- The outer half of a wing's aileron. It turns ±20° with a 6 mm aluminium tube, which also drives it.
- Datum: the hinge axis; x runs outward from the wing's root joint.
- Room along the hinge: from a bearing's face at x = 699.5 to the wing tip's at x = 1,078.
- The fixed skins end 3 mm ahead of the axis. Their inner faces leave a radius of 7.6 mm at the inner end and 5.2 mm at the outer.
- The trailing edge lies 4.4 mm below the axis, 50.5 mm aft of it at the inner end and 40 mm at the outer.
- A 1.5 × 10 mm spring pin through the tube at x = 718 fixes it. It must come off again, so no glue.
- Air load: about 0.3 N·m about the hinge.
- Outdoors. 40 a year.

The surface tapers, is hollow and carries little, so it is sintered in PA12 and painted.

Its nose is round about the hinge, 0.6 mm smaller than the room between the skins. The gap therefore stays the same through the whole ±20°. Two straight flanks run from the nose to a 1.6 mm trailing edge. The piece is 377 mm long, with 0.5 mm free at the bearing and 1 mm at the tip.

Behind the tube the walls are 1 mm thick. The hollow is open at both ends, and a 2 mm slot joins it to the tube's way, so that the powder comes out. The way is 6.3 mm wide, for a tube that must slide in over the full length.

The pin bites nearly 2 mm of nylon on each side of the tube. At 0.3 N·m it presses with about 13 MPa, which PA12 stands.

The model, in CadQuery:

```python
"""Port outer aileron."""

import math
import cadquery as cq

PLAY = 0.2
HINGE_PIN = (1.5, 10)
NOSE_Y = -128
CHORD = 290
TIP_NOSE_Y = -33
TIP_CHORD = 165
WING_THICK, WING_CAMBER, EDGE = 0.14, 0.03, 1.3  # shares of the chord; half thickness of the trailing edge
SKIN = 0.95
PANEL = 1078
HINGE_Y = 92
HINGE_Z = 4.4
SKIN_END = 89
HINGE_X = 698
HINGE_T = 3
END_GAP = 0.5
TORQUE_TUBE = 6
AILERON_PIN_X = HINGE_X + 20
TAIL_WALL = 1


def panel_foil(x):
    """The section of the outer wing at x from its root."""
    return NOSE_Y + (TIP_NOSE_Y - NOSE_Y) * x / PANEL, CHORD + (TIP_CHORD - CHORD) * x / PANEL


def foil_point(foil, s, side, inset=0):
    """y and z at the share s of the chord, on the upper (1) or lower (-1) face of a NACA four-digit section."""
    nose, chord = foil

    def outside(s):
        half = 5 * WING_THICK * (0.2969 * math.sqrt(s) - 0.126 * s - 0.3516 * s**2 + 0.2843 * s**3 - 0.1036 * s**4)
        mean = WING_CAMBER * (1 - ((s - 0.4) / (0.4 if s < 0.4 else 0.6)) ** 2)
        return cq.Vector(nose + s * chord, (mean + side * half) * chord + side * EDGE * s)

    along = (outside(s + 1e-6) - outside(s)).normalized()
    point = outside(s) + cq.Vector(along.y, -along.x) * (side * inset)
    return point.x, point.y


def foil_z(foil, y, side, inset=0):
    nose, chord = foil
    return foil_point(foil, (y - nose) / chord, side, inset)[1]


def flap_wire(x, radius, tail, edge):
    """A control surface's section about its hinge: a round nose and two flanks to the trailing edge at tail."""
    points = []
    for side in (1, -1):
        end = (tail[0], tail[1] + side * edge)
        turn = math.atan2(end[1], end[0]) + side * math.acos(radius / math.hypot(*end))
        points.append(((radius * math.cos(turn), radius * math.sin(turn)), end))
    (top, top_end), (bottom, bottom_end) = points
    return (
        cq.Workplane("YZ", origin=(x, 0, 0))
        .moveTo(*top)
        .threePointArc((-radius, 0), bottom)
        .lineTo(*bottom_end)
        .lineTo(*top_end)
        .close()
        .val()
    )


def flap_room(x, radius, tail, edge, start):
    """The hollow behind a control surface's tube."""
    half = lambda y: radius + (edge - radius) * y / tail[0] - TAIL_WALL
    end = tail[0] * (radius - TAIL_WALL - 0.8) / (radius - edge)
    points = [
        cq.Vector(x, y, tail[1] * y / tail[0] + side * half(y))
        for y, side in ((start, 1), (start, -1), (end, -1), (end, 1))
    ]
    return cq.Wire.makePolygon(points, close=True)


def aileron_sizes(x):
    foil = panel_foil(x)
    nose, chord = foil
    radius = min(abs(foil_z(foil, SKIN_END, side, SKIN) - HINGE_Z) for side in (1, -1)) - 0.6
    return radius, (nose + chord - HINGE_Y, -HINGE_Z), 0.8


def hinge_way(x0, x1, d, pin_x):
    """The way for a surface's tube or rod, open to the hollow behind it so that the powder comes out, and the hole for its pin."""
    tube = cq.Workplane("YZ", origin=(x0, 0, 0)).circle((d + 1.5 * PLAY) / 2).extrude(x1 - x0)
    slot = cq.Workplane("XY", origin=(x0, 0, 0)).box(x1 - x0, d / 2 + 2, 2, centered=(False, False, True))
    pin = cq.Workplane("XY", origin=(pin_x, 0, -12)).circle(HINGE_PIN[0] / 2).extrude(24)
    return tube, slot, pin


def make_outer_aileron():
    x0, x1 = HINGE_X + HINGE_T / 2 + END_GAP, PANEL - 2 * END_GAP
    body = cq.Solid.makeLoft([flap_wire(x, *aileron_sizes(x)) for x in (x0, x1)], True)
    room = cq.Solid.makeLoft([flap_room(x, *aileron_sizes(x), TORQUE_TUBE / 2 + 1.5) for x in (x0, x1)], True)
    part = cq.Workplane(obj=body).cut(cq.Workplane(obj=room))
    for tool in hinge_way(x0, x1, TORQUE_TUBE, AILERON_PIN_X):
        part = part.cut(tool)
    return part


result = make_outer_aileron()
```
